- Base of a driverless carrier, 877 kg laden. All else stands on it; its underside is 25 mm above the ground.
- Datum: plate top, middle of the axle; x across, y along, in mm.
- Body outline 900 x 650, corners R70. Beyond y ±340, 1.5 mm cover skins hang outside the plate.
- Driven wheels 180 x 50 at x ±295, axle 52 up, moving 6 up and down. Their gearboxes, with the arms that carry them, are 136 mm across in to x ±238, and 106 mm from there to ±228.
- Caster swivels at (±240, -347) and (±240, 295), each sweeping a 133 mm circle. The front pair ride on the driven wheels' arms, whose tilt shifts them up to 2.7 mm along y.
- Lift bearing blocks at (±97.5, ±130), feet 19 x 108; gearmotor bracket at (48.5, -226), foot 19 x 140. They carry 7 kN and set a gear mesh.
- Guide-post cups with 32 mm spigots at (±212, ±86).
- Upright steel plates, 6.35 and 9.53 thick, are welded on. So is the lift's stop, 15.88 thick, whose 30 mm tab enters the plate at (-47.5, -150).
- A camera at the datum looks down.
- The battery, 308 x 140, stands at (0, 330) and the electrical tray, 339 x 120, at (0, -368); each covers a window in the plate.
- 8 M6 and 32 M5 threads hold the battery's clamps, four rubber buffers under the arms, the tray, the electrical units and the brackets.
- 300 a year.

The plate has to carry the load and also hold the lift's gears and shafts in line after a lot of welding. I laser-cut it from 12.7 mm S355, which welds well and gives an M10 screw about 12 mm of thread.

The ends are 645 mm wide, so the cover skins pass outside. Wheel notches reach 82 mm either side of the axle. A wheel at the bottom of its travel is 77 mm from the axle line at the plate's top, so 5 mm remain. Caster holes of 140 mm clear the 133 mm sweep by 3.5 mm all round; at the front the arms' tilt takes 2.7 mm of that, so 0.8 mm remains. That is too little: the casters' M8 screws have 0.5 mm of play in their 9 mm holes, and welding shifts the arms' pivots. The two front holes must be cut 2 mm longer toward the axle, which leaves 2.8 mm. The camera looks through a 70 mm hole.

Drilled holes of 9 and 13 mm take pegs on the upright plates, so the frame locates itself for welding. Welding pulls the plate, so the five lift seats are faced 0.5 mm deep afterwards, in one set-up, with 5 mm of margin round each foot. Their threads and 6 mm dowel holes follow from one jig.

The model, in build123d:

```python
"""Floor plate. z = 0 is its underside, 12.7 below the brief's datum."""

from math import acos, sin, sqrt, tan
from build123d import *

SIDES = (1, -1)  # left, right
GA16 = 1.52
IN1_4 = 6.35
IN3_8 = 9.53
IN1_2 = 12.7
IN5_8 = 15.88
IN3_4 = 19.05
DOWEL_GRIP = 0.03
DOWEL_LEAD = 0.8
LENGTH = 900
WIDTH = 650
CORNER = 70
CLEARANCE = 25
FLOOR = CLEARANCE + IN1_2
SEAM_Y = 340
SEAM = 1
FLOOR_INSET = 2.5  # the cover skins hang outside the plate's ends
TRAIL = 20
CASTER_X, CASTER_FRONT, CASTER_REAR = 240, -327 - TRAIL, 315 - TRAIL
CASTER_HOLE = 140
INNER_X = 157
DIMPLE_H = 3.5
OUTER_X = WIDTH / 2 - GA16 - DIMPLE_H - IN1_4
CROSS_YS = (-55, 55, 256.5)
PEGS = {IN1_4: (6.2, 9), IN3_8: (8.6, 13)}
INNER_PEGS, OUTER_PEGS, CROSS_PEGS = (-150, 380), (-260, 200), (-120, 120)
TAB_PLAY = 0.2
SEAT_Z, SEAT_MARGIN, SEAT_R = FLOOR - 0.5, 5, 8  # the seats of the lift are faced after welding
PIVOT_Y = -125
ROCKER_X = 254 - IN5_8
CHEEK_X, CHEEK_PEGS = 220, (-32, 0)
GUSSET_Y = PIVOT_Y - 31
BUFFER_YS = (-262, 100)
BUFFER_X = ROCKER_X + IN5_8 / 2
MODULE = 2.5
PINION_TEETH = 20
SHAFT_Y, SHAFT_Z = 130, 120
LEVER_X = -38
BLOCK_X = 88
ARM_T = IN3_4
BLOCK_FOOT = 54
BLOCK_BOLT = 45
BLOCK_DOWEL = 6
WHEEL_TEETH = 60
LIFT_Z = 92
LIFT_Y = -SHAFT_Y - sqrt((MODULE * (WHEEL_TEETH + PINION_TEETH) / 2) ** 2 - (SHAFT_Z - LIFT_Z) ** 2)
LIFT_X = 39
LIFT_FEET = 60
LIFT_FOOT, LIFT_PIN = LIFT_FEET + 10, 38
GUARD_X = 97
GUARD_SCREWS = [(16, -20), (16, 20)]
STOP_TAB = 30
STOP_TAB_Y = -150
POST_X = 212
POST_Y = 86
SOCKET_SPIGOT = 32
SWITCH_FOOT = [(0, -35), (0, 35)]
ISOLATOR_X = 193
ISOLATOR_Y = 398
ISOLATOR_SCREWS = [(34, -13), (34, 13)]
BATTERY_L = 140
BATTERY_Y = 260
CLAMP_X = 105
CLAMP_SCREW = (11, 19)
SADDLES = [(-60, 234), (60, 234)]
SADDLE_SCREW = 21
ROOF_AT = (5, -98)
ROOF_SCREWS = [(-17, 21), (17, 21)]
DRIVER_AT, DRIVER_SCREWS = (208, 168), [(x, y) for x in (-24, 24) for y in (-46, 46)]
PRECHARGE_AT, PRECHARGE_SCREW = (288, 178), 46
CONVERTER_AT, CONVERTER_SCREWS = (162, -238), [(x, y) for x in (-21, 21) for y in (-50, 50)]
EYE_FEET = [(x, y) for x in (-58, 58) for y in (-25, 25)]
TRAY_Y = -368
TRAY_L = 120
TRAY_EAR_X, TRAY_EAR = 90, 17
TRAY_SCREWS = [(s * x, y) for x, y in ((140, -52), (TRAY_EAR_X, (TRAY_L + TRAY_EAR) / 2)) for s in SIDES]


def shifted(points, dx, dy):
    return [(x + dx, y + dy) for x, y in points]


def outline(*corners):
    """A face through corners (x, y) or (x, y, radius)."""
    if sum(a[0] * b[1] - a[1] * b[0] for a, b in zip(corners, corners[1:] + corners[:1])) < 0:
        corners = corners[::-1]
    runs = []
    for k, corner in enumerate(corners):
        here, before, after = (Vector(c[0], c[1]) for c in (corner, corners[k - 1], corners[(k + 1) % len(corners)]))
        if len(corner) == 2:
            runs.append([here])
            continue
        a, b = (before - here).normalized(), (after - here).normalized()
        half, r = acos(a.dot(b)) / 2, corner[2]
        runs.append([here + a * (r / tan(half)), here + (a + b).normalized() * (r / sin(half) - r), here + b * (r / tan(half))])
    edges = []
    for run, following in zip(runs, runs[1:] + runs[:1]):
        if len(run) == 3:
            edges.append(Edge.make_three_point_arc(*run))
        if (run[-1] - following[0]).length > 1e-6:
            edges.append(Edge.make_line(run[-1], following[0]))
    return Face(Wire(edges))


def slots(points, w, h):
    """Slots that take tabs of this size."""
    with Locations(*points):
        Rectangle(w + TAB_PLAY, h + TAB_PLAY, mode=Mode.SUBTRACT)


def level(z, down=False):
    """The plane at height z; holes go in against its normal."""
    return Plane((0, 0, z), x_dir=(1, 0, 0), z_dir=(0, 0, -1 if down else 1))


def drill(plane, points, d, depth=None):
    with Locations(*[plane * Pos(*p) for p in points]):
        if depth:
            Cylinder(d / 2, depth, align=(Align.CENTER, Align.CENTER, Align.MAX), mode=Mode.SUBTRACT)
        else:
            Hole(d / 2)


def dowel_hole(plane, points, d, depth):
    """Reamed holes with a lead-in."""
    with Locations(*[plane * Pos(*p) for p in points]):
        CounterSinkHole(d / 2, d / 2 + DOWEL_LEAD, depth, 90)


def circles(points, d):
    with Locations(*points):
        Circle(d / 2, mode=Mode.SUBTRACT)


def windows(points, w, h, r):
    with Locations(*points):
        RectangleRounded(w, h, r, mode=Mode.SUBTRACT)


BLOCKS = [(s * (BLOCK_X + IN3_4 / 2), e * SHAFT_Y) for e in (-1, 1) for s in SIDES]
BLOCK_SCREWS = [(x, y + k * BLOCK_BOLT) for x, y in BLOCKS for k in SIDES]
POSTS = [(s * POST_X, e * POST_Y) for s in SIDES for e in (-1, 1)]
CASTERS = [(s * CASTER_X, y) for y in (CASTER_FRONT, CASTER_REAR) for s in SIDES]
BUFFERS = [(s * BUFFER_X, y) for s in SIDES for y in BUFFER_YS]
LIFT_SCREWS = [(LIFT_X + IN3_4 / 2, LIFT_Y + s * LIFT_FEET) for s in SIDES]
LIFT_DOWELS = BLOCKS + [(LIFT_X + IN3_4 / 2, LIFT_Y + s * LIFT_PIN) for s in SIDES]
LIFT_SEATS = [(x, y, IN3_4 + 2 * SEAT_MARGIN, 2 * (half + SEAT_MARGIN)) for x, y, half in [(*p, BLOCK_FOOT) for p in BLOCKS] + [(LIFT_X + IN3_4 / 2, LIFT_Y, LIFT_FOOT)]]
WALL_PEGS = ([(s * (x + IN1_4 / 2), y) for s in SIDES for x, ys in ((INNER_X, INNER_PEGS), (OUTER_X, OUTER_PEGS)) for y in ys]
             + [(x, y) for y in CROSS_YS for x in CROSS_PEGS] + [(s * (INNER_X + IN1_4 + CHEEK_X) / 2, GUSSET_Y) for s in SIDES])
PIVOT_PEGS = [(s * (CHEEK_X + IN3_8 / 2), PIVOT_Y + y) for s in SIDES for y in CHEEK_PEGS]
CLAMP_SCREWS = [(s * CLAMP_X + k * CLAMP_SCREW[0], BATTERY_Y + BATTERY_L + CLAMP_SCREW[1]) for s in SIDES for k in SIDES]
UNIT_FEET = ([p for s in SIDES for p in shifted(DRIVER_SCREWS, s * DRIVER_AT[0], DRIVER_AT[1])] + [(PRECHARGE_AT[0], PRECHARGE_AT[1] + s * PRECHARGE_SCREW) for s in SIDES]
             + shifted(CONVERTER_SCREWS, *CONVERTER_AT) + shifted(ISOLATOR_SCREWS, ISOLATOR_X, ISOLATOR_Y))
SADDLE_FEET = shifted(SADDLES, 0, -SADDLE_SCREW)
HOOD_FEET = shifted(ROOF_SCREWS, *ROOF_AT) + shifted(GUARD_SCREWS, GUARD_X, LIFT_Y)
BRACKET_FEET = EYE_FEET + shifted(SWITCH_FOOT, 0, SHAFT_Y) + shifted(TRAY_SCREWS, 0, TRAY_Y)
faced = True

with BuildPart() as part:
    with BuildSketch():
        RectangleRounded(WIDTH - 2 * FLOOR_INSET, LENGTH - 2 * FLOOR_INSET, CORNER - FLOOR_INSET)
        Rectangle(WIDTH, 2 * SEAM_Y - SEAM)
        for s in SIDES:
            add(outline(*[(s * x, k * y, *r) for k in SIDES for x, y, *r in [(330, 82), (262, 82, 5), (262, 60, 5), (222, 60, 5)][::k]]), mode=Mode.SUBTRACT)
        circles(CASTERS, CASTER_HOLE)
        circles([(0, 0)], 70)  # the floor camera looks through here
        windows([(0, BATTERY_Y + BATTERY_L / 2)], 260, 100, 20)  # closed by the battery
        windows([(0, TRAY_Y - 4)], 260, 80, 20)  # closed by the tray
        circles(POSTS, SOCKET_SPIGOT + TAB_PLAY)
        slots([(LEVER_X - ARM_T / 2, STOP_TAB_Y)], IN5_8, STOP_TAB)
    extrude(amount=IN1_2)
    drill(level(IN1_2), WALL_PEGS, PEGS[IN1_4][1])
    drill(level(IN1_2), PIVOT_PEGS, PEGS[IN3_8][1])
    drill(level(IN1_2), BUFFERS + CLAMP_SCREWS, 6)
    drill(level(IN1_2), BRACKET_FEET + UNIT_FEET + SADDLE_FEET + HOOD_FEET, 5)
    if faced:
        with BuildSketch(level(IN1_2)):
            for x, y, w, l in LIFT_SEATS:
                with Locations((x, y)):
                    RectangleRounded(w, l, SEAT_R)
        extrude(amount=SEAT_Z - FLOOR, mode=Mode.SUBTRACT)
        drill(level(IN1_2), LIFT_SCREWS, 10)
        drill(level(IN1_2), BLOCK_SCREWS, 8)
        dowel_hole(level(SEAT_Z - CLEARANCE), LIFT_DOWELS, BLOCK_DOWEL - DOWEL_GRIP, IN1_2)

result = part.part
```
